Where a robot joint turns on the link below it, a narrow gap leads inward to a shaft seal. I need something in that gap that keeps dust away from the seal.

Measure from the end face of the fixed neck, which spans radii 53 to 56.5 mm. The turning housing has a flat face 1.2 mm above it, and a bore of 57 mm radius round it. Screw heads on that flat face reach out to a radius of 52.5 mm and travel with it. With all parts at their limits the gap can close by 0.2 mm, and the part must never be clamped.

The joint turns up to 175° each way at 150°/s, without lubricant here, and may run 40 °C above room temperature. Three go in each arm: 6,000 a year.

Nothing here carries load; the part must fill most of the gap and rub without grease. PTFE does that dry, and a plain flat ring is quickly turned from tube.

The ring is 0.8 mm thick, which leaves 0.4 mm of end play. If the gap closes by 0.2 mm and the ring is 0.05 mm too thick, 0.15 mm remains, so it's never clamped.

The radii are 53.2 and 56.7 mm. That covers the neck's end face and, when centred, stays 0.7 mm clear of the passing screw heads. Outside there is 0.3 mm to the bore. PTFE grows much more than aluminium: over 40 °C the ring gains roughly 0.25 mm on its radius against the housing, which leaves 0.05 mm. General tolerances, ±0.15 mm on each radius, would use that up, and a hot ring could bind in the bore. So before it's made, the drawings must limit the ring's outer radius to 56.6 to 56.7 mm and the bore's to 57 to 57.1 mm; then it still turns freely.

The part in OpenSCAD (millimetres):

```openscad
// Large wear ring. It lies on the neck's end face, which is at z = -62.2 here; +z points to the housing's flat face.

$fn = 180;

WEAR_RING = 0.8;

// seam between an output and a port, along the output's z
neck_r = 113 / 2;
socket_r = 106 / 2;
neck_end = -62.2;

module ring_profile(inner, outer, z0, z1) {
    translate([inner, z0])
        square([outer - inner, z1 - z0]);
}

module wear_ring() {
    rotate_extrude()
        ring_profile(socket_r + 0.2, neck_r + 0.2, neck_end, neck_end + WEAR_RING);
}

wear_ring();
```
